At the far end of a belt drive an idler wheel turns on a fixed axle, and this part carries that axle and sets the belt. From the axle's centre at the face toward the belt, x points away from the belt and z toward the motor. The axle's 5 mm spigot is 7 mm long, is turned 0.03 mm oversize and is pressed in; the belt runs 8 mm in front of the face and pulls with up to 90 N toward the motor.

The beam's seat lies at y = -36.9, with a datum flank 1.5 mm high at x = 0 and M3 threads at x = 16, z = 0 and 15. An end plate at z = -14.5 holds an M3 screw at x = 4, y = -20.9, which draws the part outward. It must move 4.5 mm toward the motor to let the endless belt on, and 2 mm away to tighten it. The maker builds 800 drives a year.

I need a stiff upright for the axle and a foot that can slide and then lock. Both come from one milled block of 6061: an 8 mm wall, and a foot 6 mm thick and 23 mm wide that reaches out to the beam's threads.

The wall's side runs along the datum flank, so the wheel stays square to the belt while it moves. Two slots in the foot, 3.4 mm wide with 6.5 mm between end centres, give exactly the 4.5 mm in and 2 mm out. They are set off-centre by 1.25 mm for that reason.

The belt tips the block with 90 x 36.9 = 3320 N mm. About the foot's end toward the motor, the far screw has a lever of at least 21 mm and feels up to 160 N, which is little for an M3. The jack thread is in the wall's lower edge, 11 mm deep. With 5.5 mm to the end plate, 3.5 mm remains at full take-up. The wall's upper corners are cut back and rounded.

The model, in CadQuery:

```python
"""Tensioner."""

from math import radians, tan
import cadquery as cq

THREADS = {2: (0.4, 2.4, 3.8, 1.5, 4.4), 2.5: (0.45, 2.9, 4.5, 2, 5), 3: (0.5, 3.4, 5.5, 2.5, 6.2), 4: (0.7, 4.5, 7, 3, 7.6)}
LEAD_IN = 0.3
FOAM_T, PLATE_T = 3, 3
BEAM_T = 8
BEAM_Y = FOAM_T + PLATE_T
SEAT_Y = BEAM_Y + BEAM_T
BELT_BACK = 0.65
BELT_TOOTH = 0.75
PULLEY_D = 9.7
BELT_SLACK, TAKE_UP = 4.5, 2  # the centres close by the first, so that an endless belt passes over flange or hub, and open by the second
MOTOR_AT = (57, 48, 285)  # middle of its front face
BRACKET_T = 8
BELT_Y = MOTOR_AT[1] - PULLEY_D / 2 - BELT_BACK  # back of the run that is clamped
IDLER_D = 14
IDLER_Y = BELT_Y + BELT_BACK + BELT_TOOTH + IDLER_D / 2
AXLE_SPIGOT = (5, 7)
TENSION_Z, TENSION_FOOT, TENSION_SLOTS, TENSION_SLOT_X, JACK_Y = (-9, 23), (23, 6), (0, 15), 16, 30

TENSION_BASE = SEAT_Y - IDLER_Y

low, high = TENSION_Z
block = (
    cq.Workplane("YZ")
    .polyline([(TENSION_BASE, low), (9, low), (9, 6), (TENSION_BASE + 12, high), (TENSION_BASE, high)])
    .close()
    .extrude(BRACKET_T)
)
block = block.edges(cq.selectors.NearestToPointSelector((BRACKET_T / 2, TENSION_BASE + 12, high))).fillet(4)
block = block.edges("|X and >Y").fillet(6)

# axle hole, chamfered at both ends
axle = cq.Workplane("YZ").circle(AXLE_SPIGOT[0] / 2).extrude(BRACKET_T)
block = block.cut(axle)
block = block.edges("%CIRCLE").edges(cq.selectors.RadiusNthSelector(0)).chamfer(LEAD_IN)

# foot with slots for M3; the piece slackens the belt by moving along z
foot = cq.Workplane("XY", origin=(0, TENSION_BASE, low)).box(
    TENSION_FOOT[0], TENSION_FOOT[1], high - low, centered=False
)
block = block.union(foot)
slots = (
    cq.Workplane("XZ", origin=(0, TENSION_BASE, 0))
    .pushPoints([(TENSION_SLOT_X, z + (TAKE_UP - BELT_SLACK) / 2) for z in TENSION_SLOTS])
    .slot2D(BELT_SLACK + TAKE_UP + THREADS[3][1], THREADS[3][1], 90)
    .extrude(-TENSION_FOOT[1])
)
block = block.cut(slots)

# blind M3 thread for the jack screw, with its chamfer and drill point
pitch = THREADS[3][0]
thread_r, drill_r, mouth_r = 3 / 2, (3 - pitch) / 2, (3 + 0.4) / 2
depth = 11
drilled = depth + 3 * pitch
jack = (
    cq.Workplane("XZ", origin=(BRACKET_T / 2, JACK_Y - IDLER_Y, low))
    .polyline([
        (0, 0),
        (mouth_r, 0),
        (thread_r, mouth_r - thread_r),
        (thread_r, depth),
        (drill_r, depth),
        (drill_r, drilled),
        (0, drilled + drill_r * tan(radians(20))),
    ])
    .close()
    .revolve(360, (0, 0), (0, 1))
)
block = block.cut(jack)

result = block
```
